- Main part of a dining table's leg, in a Victorian turned style.
- Datum: the leg's vertical axis, and its top face 757 mm above the floor.
- Two aprons, 100 mm deep and 38 mm thick, meet it at right angles. Their ends stop 46 mm from the axis; their centre planes pass 22 mm outside it.
- Each apron brings three round tenons, 15.9 mm in diameter, reaching 50 mm in, at 32, 58 and 84 mm below the top.
- Pegs, 6 x 48 mm, enter from the outer faces through the upper and lower tenons, 15 mm in from the apron's end.
- Below, a separate foot meets it 116 mm above the floor with a 59 mm face and a 24.9 x 55 mm spigot, its root radius 2.5 mm.
- Load: 400 N sideways at the floor.
- The lathe takes 650 mm.
- 240 a year.

Between the top and the foot the piece is 641 mm long, which the lathe accepts. It starts as a planed mahogany square, 92 mm across, and the square is kept for the top 131 mm so the aprons meet flat faces.

The two sets of tenons enter at the same heights. Their bores are 16 mm wide and 52 mm deep, and being offset outwards they miss each other by about 11 mm. Above the highest bore 24 mm of wood remains. Peg holes are 6.1 mm, for glue.

Below the block come rings, a 90 mm ball, a collar and a long taper from 77 to 56 mm, then a foot ring. The neck above the ball is 59 mm across, 540 mm up: 400 x 540 / 20,160 = 11 MPa, which is low for mahogany. Quirks have a 1.5 mm radius to suit the tool. The 25 mm foot bore is countersunk to clear the spigot's root.

The model, in CadQuery:

```python
"""Leg, upright on its axis; heights are from the floor, so the top face is at 757."""

from math import radians, tan
import cadquery as cq

HEIGHT = 780
CORE_T, VENEER_T = 22, 0.5
CORE_Z = HEIGHT - VENEER_T - CORE_T
UNDER = CORE_Z - VENEER_T
GLUE = 0.1
BLOCK = 92
BLOCK_R = 5
POMMEL = [(64, 626), (58, 606), (44.5, 591)]
FOOT_Z, SPIGOT_D, SPIGOT_L, ROOT_R = 116, 25, 55, 2.5  # the lathe takes 650, so the foot is spigoted on under the ring
QUIRK_R = 1.5
LEG_TURNING = [
    [(45, 583), (42, 575)], [(45, 567), (39, 557)],  # two rings
    [(36.5, 550), (31, 545)], [(29.5, 540), (31, 535)], [(33.5, 532), (34, 528)],  # neck, cove and bead
    [(45, 499), (31.5, 468)],  # ball
    [(32.5, 464), (30.5, 459)], [(30, 453), (34, 447)],  # bead and cove
    [(38, 443), (39.5, 438)], [(44.5, 428), (38.5, 416)],  # collar
    [(34, 285), (28, 146)],  # long taper
    [(30, 143), (30.5, 139)], [(37, 131), (32.5, 123)], [(32, 119), (29.5, FOOT_Z)],  # foot ring between two beads
]
APRON_T = 38
SETBACK = 5
APRON_OUT = BLOCK / 2 - SETBACK - APRON_T / 2  # leg's axis to the middle of the apron
TENON_D, TENON_L, JOINT_DOWN, TENON_PITCH = 16, 100, 58, 26
TENON_HOLE = (TENON_D, TENON_L / 2 + 2, TENON_D + 2)
PEG_D, PEG_L, PEG_IN = 6, 48, 15
PEG_DOWN = [JOINT_DOWN - TENON_PITCH, JOINT_DOWN + TENON_PITCH]
TENON_DOWN = [*PEG_DOWN, JOINT_DOWN]


def drill(face, points, d, depth, sink=None):
    """Holes into a face at the given points, with an optional countersink; each ends in the drill's point."""
    point = d / 2 / tan(radians(59))
    rim = [(sink / 2, 0), (d / 2, (d - sink) / 2)] if sink else [(d / 2, 0)]
    bore = (
        cq.Workplane("XZ")
        .polyline([(0, 0), *rim, (d / 2, -depth), (0, -depth - point)])
        .close()
        .revolve(360, (0, 0), (0, 1))
        .val()
    )
    return face.pushPoints(points).eachpoint(lambda loc: bore.moved(loc), True)


def leg_section():
    """Half the section that the lathe leaves, with the quirks between the beads rounded to the tool."""
    section = cq.Sketch().segment((0, UNDER), (POMMEL[0][0], UNDER)).segment(POMMEL[0])
    for middle, end in [POMMEL[1:], *LEG_TURNING]:
        section = section.arc(middle, end)
    quirks = cq.selectors.BoxSelector((0, FOOT_Z + 1, -1), (BLOCK, POMMEL[1][1], 1))
    return section.segment((0, FOOT_Z)).close().assemble().vertices(quirks).fillet(QUIRK_R)


turning = cq.Workplane("XZ").placeSketch(leg_section()).revolve(360, (0, 0), (0, 1))

leg = (
    cq.Workplane("XY", origin=(0, 0, FOOT_Z))
    .rect(BLOCK, BLOCK)
    .extrude(UNDER - FOOT_Z)
    .edges("|Z")
    .fillet(BLOCK_R)
    .intersect(turning)
)

# tenon holes in the two inner faces
leg = leg.cut(drill(cq.Workplane("YZ", origin=(BLOCK / 2, 0, UNDER)),
                    [(-APRON_OUT, -down) for down in TENON_DOWN], *TENON_HOLE))
leg = leg.cut(drill(cq.Workplane("ZX", origin=(0, BLOCK / 2, UNDER)),
                    [(-down, -APRON_OUT) for down in TENON_DOWN], *TENON_HOLE))

# peg holes in the two outer faces
leg = leg.cut(drill(cq.Workplane("XZ", origin=(0, -BLOCK / 2, UNDER)),
                    [(BLOCK / 2 - PEG_IN, -down) for down in PEG_DOWN], PEG_D + GLUE, PEG_L + 1))
leg = leg.cut(drill(cq.Workplane("ZY", origin=(-BLOCK / 2, 0, UNDER)),
                    [(-down, BLOCK / 2 - PEG_IN) for down in PEG_DOWN], PEG_D + GLUE, PEG_L + 1))

# spigot hole for the foot
leg = leg.cut(drill(cq.Workplane("YX", origin=(0, 0, FOOT_Z)),
                    [(0, 0)], SPIGOT_D, SPIGOT_L + 1, SPIGOT_D + 2 * ROOT_R))

result = leg
```
